Design the cover for a belt drive on the left side of a robot's forearm. Positions are from the wrist axis, x forward and z up; depths are outward from the flat seam on the forearm. One pulley is at the wrist axis, the other at x = -305, z = 50; this rear one slides up to 2 mm each way along x to tension the belt. Their flanges are 26 mm across, and pulleys and shafts end 13 mm out. The forearm has M4 threads at x = -407 (z = 68 and -22), x = -235 (z = 66 and -12) and x = -70 (z = 42 and -16). The seam starts at x = -420, in front of a shoulder on the forearm. The cover continues the forearm's rounded outline and may stand out up to 25 mm, since the torch cable passes close by. It must keep spatter and dust off the belt, and comes off for belt changes. The yearly need is 100.

The outside has to follow a sculpted casting, which a folded sheet can't do. I sand-cast the cover in A356, like many aluminium castings of this size and number, and face only its seam.

It stands out 20 mm. The hollow along the belt is 15 mm deep, so pulleys and shafts clear the roof by 2 mm and about 3 to 5 mm of metal remains above. The hollow's ends have an 18 mm radius at the seam and narrow a little toward the roof, which leaves about 3 mm round the outer pulley flanges. With the rear pulley slid back as far as it goes, about 1 mm is left behind it. Broader, shallower hollows over the motor bay and the wrist's hub leave thicker metal there.

Six counterbored holes take M4 screws, with 5 mm of metal under each head. The heads sit below the surface, where the torch cable can't catch on them. The faced seam is bedded in liquid gasket, so it needs no groove. The outer edge and the hollows have draft, so that the pattern leaves the sand cleanly, and the core its box.

CAD program (build123d, mm):

```python
"""Left cover. x runs forward from a point 860 mm behind the wrist axis, z up from the height of that axis,
and y to the left from the forearm's middle; the seam is at y = 66."""

import math
from bisect import bisect
from functools import cache
from itertools import accumulate
from typing import NamedTuple
from build123d import *

Y = Vector(0, 1, 0)
Z = Vector(0, 0, 1)
SCREW_PITCH = {3: 0.5, 4: 0.7, 5: 0.8, 6: 1, 8: 1.25, 10: 1.5, 12: 1.75, 16: 2}
CLEARANCE = {3: 3.4, 4: 4.5, 5: 5.5, 6: 6.6, 8: 9, 10: 11, 12: 13.5, 16: 18}  # ISO 273, with M16 rounded up from 17.5
COUNTERBORE = {3: 6.5, 4: 8, 5: 10, 6: 11, 8: 15, 10: 18, 12: 20, 16: 26}  # DIN 974
CLINCH = {4: (5.4, 7.9), 5: (6.4, 8.7)}  # self-clinching nuts: shank, body
DRAFT = 1.5  # degrees, on all patterns
SLOPE = math.tan(math.radians(DRAFT))


def spot(out, level, u, v):
    """The point (u, v) on the plane square to a main axis at that level: (y, z) for X, (x, z) for Y, (x, y) for Z."""
    return Vector(level, u, v) if abs(out.X) > 0.5 else Vector(u, level, v) if abs(out.Y) > 0.5 else Vector(u, v, level)


def point(place, *p):
    return (place * Pos(Vector(*p))).position


def heading(place, *v):
    return (point(place, *v) - place.position).normalized()


def facing(at, out, x_dir=None):
    """The place at a point whose z looks along out."""
    return Location(Plane(at, x_dir=x_dir, z_dir=out))


class Holes(NamedTuple):
    """Like holes. out points out of the metal; sink is a counterbore (diameter, height) that rises above the spots."""
    spots: list
    out: Vector
    d: float
    depth: float
    pitch: float = 0
    blind: bool = False
    sink: tuple = ()
    reamed: bool = False
    countersink: float = 0


class Screws(NamedTuple):
    """Like screws. The spots lie under the heads; grip is what they clamp."""
    spots: list
    out: Vector
    size: int
    length: float
    grip: float
    standard: str = "ISO4762"

    def at(self, *places):
        return self._replace(spots=[point(p, s) for p in places for s in self.spots], out=heading(places[0], self.out))

    def clearance(self, sunk=0):
        return Holes(self.spots, self.out, CLEARANCE[self.size], self.grip, sink=(COUNTERBORE[self.size], sunk) if sunk else ())

    def tapped(self, through=0):
        pitch = SCREW_PITCH[self.size]
        depth = through or math.ceil(self.length - self.grip + 1.5 * pitch)
        return Holes([s - self.out * self.grip for s in self.spots], self.out, self.size, depth, pitch, blind=not through)

    def clinched(self, sheet):
        """The holes for their self-clinching nuts."""
        return Holes([s - self.out * self.grip for s in self.spots], self.out, CLINCH[self.size][0], sheet)


class Seat(NamedTuple):
    """A machined round recess, from the middle of its floor up along out."""
    floor: Vector
    out: Vector
    d: float
    height: float
    lead: float = 0


class Pocket(NamedTuple):
    """A milled flat or pocket, from its floor at level up along out; radius 0 faces the piece off."""
    out: Vector
    level: float
    us: tuple
    vs: tuple
    height: float
    radius: float = 0


class Keyseat(NamedTuple):
    """A round-ended slot; floor is the middle of its floor."""
    floor: Vector
    out: Vector
    width: float
    length: float
    height: float
    along: Vector = Z
    through: bool = False


FOREARM_LENGTH = 860
FOREARM_ROWS = [(215, -56, 56, -56, 56, 2.4), (290, -52, 58, -55, 55, 3.5), (405, -50, 62, -56, 56, 4), (445, -50, 94, -82, 82, 5), (475, -50, 95, -86, 86, 5), (550, -48, 92, -86, 86, 5),
                (610, -30, 85, -86, 86, 5), (705, -18, 71, -86, 86, 5), (780, -28, 61, -86, 86, 5), (912, -52, 52, -86, 86, 5)]
FORK_RADIUS = 52
CHEEK_Y = 66
COVER_ROOF = (76, 81)
COVER_STOCK = 2
WRIST_MOTOR_X, WRIST_MOTOR_Z = {-1: 505, 1: 555}, 50  # the motor's pulley, in the right cheek (-1) and in the left (1)
COVER_X, COVER_SPOTS = 440, [(453, 68), (453, -22), (625, 66), (625, -12), (790, 42), (790, -16)]
COVER_SCREWS = {side: Screws([Vector(x, side * (CHEEK_Y + 5), z) for x, z in COVER_SPOTS], side * Y, 4, 12, 5) for side in (-1, 1)}


def contour(x, y0, y1, z0, z1, n, mid, slope):
    """The outline across X at x: y0 to y1 wide at height mid, z0 to z1 high; n is 2 for an ellipse, 6 for nearly square.
    Both halves lean in from mid by slope, the foundry's draft."""
    y, half, edges = (y0 + y1) / 2, (y1 - y0) / 2, []
    turns = [k * math.pi / 400 for k in range(401)]
    rise = [abs(math.sin(t)) ** (2 / n) if 0 < k < 400 else 0 for k, t in enumerate(turns)]
    for high in (z1 - mid, z0 - mid):
        lean = min(slope * abs(high), 0.6 * half)
        fine = [Vector(x, y + (half - lean * r) * math.copysign(abs(math.cos(t)) ** (2 / n), math.cos(t)), mid + high * r) for t, r in zip(turns, rise)]
        run = [0, *accumulate((b - a).length for a, b in zip(fine, fine[1:]))]
        spots = [(bisect(run, s := run[-1] * k / 12) - 1, s) for k in range(1, 12)]
        points = [fine[0], *(fine[i] + (fine[i + 1] - fine[i]) * ((s - run[i]) / (run[i + 1] - run[i])) for i, s in spots), fine[-1]]
        ways = [Vector(0, -lean, way * high).normalized() * (run[-1] / 12) for way in (1, -1)]
        edges.append(Edge.make_spline(points, ways, parameters=list(range(13)), scale=False))
    return Wire(edges)


def barrel(row, depth):
    """Rows that close an end as a barrel about Z, which narrows at its tip for draft."""
    x, y0, y1, z0, z1, n, mid = row
    y, rows = (y0 + y1) / 2, []
    for f in (0.12, 0.2, 0.3, 0.4, 0.5, 0.6, 0.7, 0.8, 0.87, 0.93, 0.97, 0.99, 1):
        fz = 1 - (1 - f) ** 4 * 1.3
        rows.append((x + depth * (1 - math.sqrt(1 - f * f)), y + (y0 - y) * f, y + (y1 - y) * f, mid + (z0 - mid) * fz, mid + (z1 - mid) * fz, n, mid))
    return rows


def even(rows):
    """Rows at even steps, on curves that pass through the given ones and never overshoot them."""
    steps = [math.hypot(b[0] - a[0], max(abs(v - u) for u, v in zip(a[1:5], b[1:5]))) for a, b in zip(rows, rows[1:])]
    rates = [[(v - u) / h for u, v in zip(a, b)] for a, b, h in zip(rows, rows[1:], steps)]
    slopes = [rates[0], *([2 * p * q / (p + q) if p * q > 0 else 0 for p, q in zip(a, b)] for a, b in zip(rates, rates[1:])), rates[-1]]
    out, count = [], min(max(round(sum(steps) / 15), 8), 44)
    for i in range(count):
        s, k = i * sum(steps) / (count - 1), 0
        while k < len(steps) - 1 and s > steps[k]:
            s, k = s - steps[k], k + 1
        t, h = s / steps[k], steps[k]
        out.append([(1 + 2 * t) * (1 - t) ** 2 * a + t * (1 - t) ** 2 * h * p + t * t * (3 - 2 * t) * b + t * t * (t - 1) * h * q
                    for a, b, p, q in zip(rows[k], rows[k + 1], slopes[k], slopes[k + 1])])
    return out


def sculpt(rows, mid=0, start=0, end=0, at=Plane.XY):
    """A smooth solid along X through rows (x, y0, y1, z0, z1, fullness), drafted both ways from the parting at z = mid.
    start, end: the radius of a barrel that closes that end; 0 cuts it square."""
    rows = [(*r, mid) for r in rows]
    rows = even((barrel(rows[0], start) if start else rows[:1]) + rows[1:-1] + (barrel(rows[-1], -end)[::-1] if end else rows[-1:]))
    near = [(rows[max(k - 1, 0)], rows[min(k + 1, len(rows) - 1)]) for k in range(len(rows))]
    steep = [min(math.hypot(1, max(abs(b[1] - a[1]), abs(b[2] - a[2])) / (b[0] - a[0])), 4) for a, b in near]
    return Solid.make_loft([at * contour(*r, SLOPE * s) for r, s in zip(rows, steep)])


def across(size, middle=0):
    return middle - size / 2, middle + size / 2


def rounded(corners):
    """A face through corners (x, y) or (x, y, radius)."""
    face = Face(Wire.make_polygon([c[:2] for c in corners]))
    for x, y, *radius in corners:
        if radius and radius[0]:
            face = face.fillet_2d(radius[0], [face.vertices().sort_by_distance((x, y, 0))[0]])
    return face if face.normal_at().Z > 0 else -face


def oblong(us, vs, radius=0):
    return rounded([(us[0], vs[0], radius), (us[1], vs[0], radius), (us[1], vs[1], radius), (us[0], vs[1], radius)])


def teardrop(a, b):
    """The face inside a band round two circles (x, y, radius)."""
    ca, cb = Vector(a[:2]), Vector(b[:2])
    way = (cb - ca).normalized()
    left, right = (way.rotate(Axis.Z, side * math.degrees(math.acos((a[2] - b[2]) / (cb - ca).length))) for side in (1, -1))
    return Face(Wire([Edge.make_three_point_arc(ca + left * a[2], ca - way * a[2], ca + right * a[2]), Edge.make_line(ca + right * a[2], cb + right * b[2]),
                      Edge.make_three_point_arc(cb + right * b[2], cb + way * b[2], cb + left * b[2]), Edge.make_line(cb + left * b[2], ca + left * a[2])]))


def spun(outline):
    """The solid that an outline of (radius, z) or (radius, z, fillet) sweeps about z."""
    return Solid.revolve(Plane.XZ * rounded(outline), 360, Axis.Z)


def tap_drill(holes):
    return round(holes.d - holes.pitch + 0.01, 1)


def cutters(feature):
    """The solids that a machined feature takes away."""
    if isinstance(feature, Pocket):
        plane = Plane.YZ if feature.out.X else Plane.XZ if feature.out.Y else Plane.XY
        floor = Pos(spot(feature.out, feature.level, 0, 0)) * (plane * oblong(feature.us, feature.vs, feature.radius))
        return [Solid.extrude(floor, feature.out * feature.height)]
    if isinstance(feature, Keyseat):
        ends = [(x, 0, feature.width / 2) for x in across(feature.length - feature.width)]
        return [Solid.extrude(facing(feature.floor, feature.out, feature.along) * teardrop(*ends), feature.out * feature.height)]
    r = feature.d / 2
    if isinstance(feature, Seat):
        top, lead = feature.height, feature.lead
        mouth = [(r, top - lead), (r + lead, top)] if lead else [(r, top)]
        return [facing(feature.floor, feature.out) * spun([(0, 0), (r, 0), *mouth, (0, top)])]
    if feature.sink:
        line = [(0, feature.sink[1]), (feature.sink[0] / 2, feature.sink[1]), (feature.sink[0] / 2, 0), (r, 0)]
    elif feature.countersink:
        line = [(0, 0), (feature.countersink / 2, 0), (r, r - feature.countersink / 2)]
    else:
        line = [(0, 0), (r, 0)]
    line.append((r, -feature.depth))
    if feature.blind and feature.pitch:
        core, deep = tap_drill(feature) / 2, feature.depth + 2 * feature.pitch
        line += [(core, -feature.depth), (core, -deep), (0, -deep - 0.6 * core)]
    else:
        line.append((0, -feature.depth - 0.6 * r * feature.blind))
    tool = spun(line)
    return [facing(s, feature.out) * tool for s in feature.spots]


def machine(*features):
    add([solid for feature in features for solid in cutters(feature)], mode=Mode.SUBTRACT)


@cache
def forearm_form():
    """The forearm with both covers on."""
    return sculpt(FOREARM_ROWS, end=FORK_RADIUS, at=Plane.XZ)


def cover_skin(side, seam=CHEEK_Y):
    """A cheek's skin from the seam outward."""
    with BuildPart() as skin:
        add(forearm_form())
        extrude(Plane.XZ.offset(-side * seam) * oblong((COVER_X + 0.5, 950), (-100, 150)), 30, dir=side * Y, taper=3, mode=Mode.INTERSECT)
    return skin.part


def cover_room(side):
    """The cored room along the belt, over the motor bay and over the wrist's hub, with its print."""
    motor, hub, bay, waist = (WRIST_MOTOR_X[side], WRIST_MOTOR_Z, 18), (FOREARM_LENGTH, 0), (510, 22, 46), (FOREARM_LENGTH - 170, 27, 22)
    with BuildPart() as room:
        for ends, roof in (((motor, (*hub, 18)), COVER_ROOF[1]), ((bay, waist), COVER_ROOF[0]), (((*hub, 34), (FOREARM_LENGTH - 35, 4, 26)), COVER_ROOF[0] - 2)):
            levels = ((CHEEK_Y - 16, 2), (CHEEK_Y - COVER_STOCK, 0), (roof, 2))
            hollow = Solid.make_loft([(Plane.XZ.offset(-side * y) * teardrop(*[(x, z, r - lean) for x, z, r in ends])).outer_wire() for y, lean in levels], ruled=True)
            add(hollow.fillet(2, hollow.faces().sort_by(Axis((0, 0, 0), side * Y))[-1].edges()))
    return room.part


side = 1

with BuildPart() as cover:
    add(cover_skin(side))
    add(cover_room(side), mode=Mode.SUBTRACT)
    machine(COVER_SCREWS[side].clearance(16))

result = cover.part
```
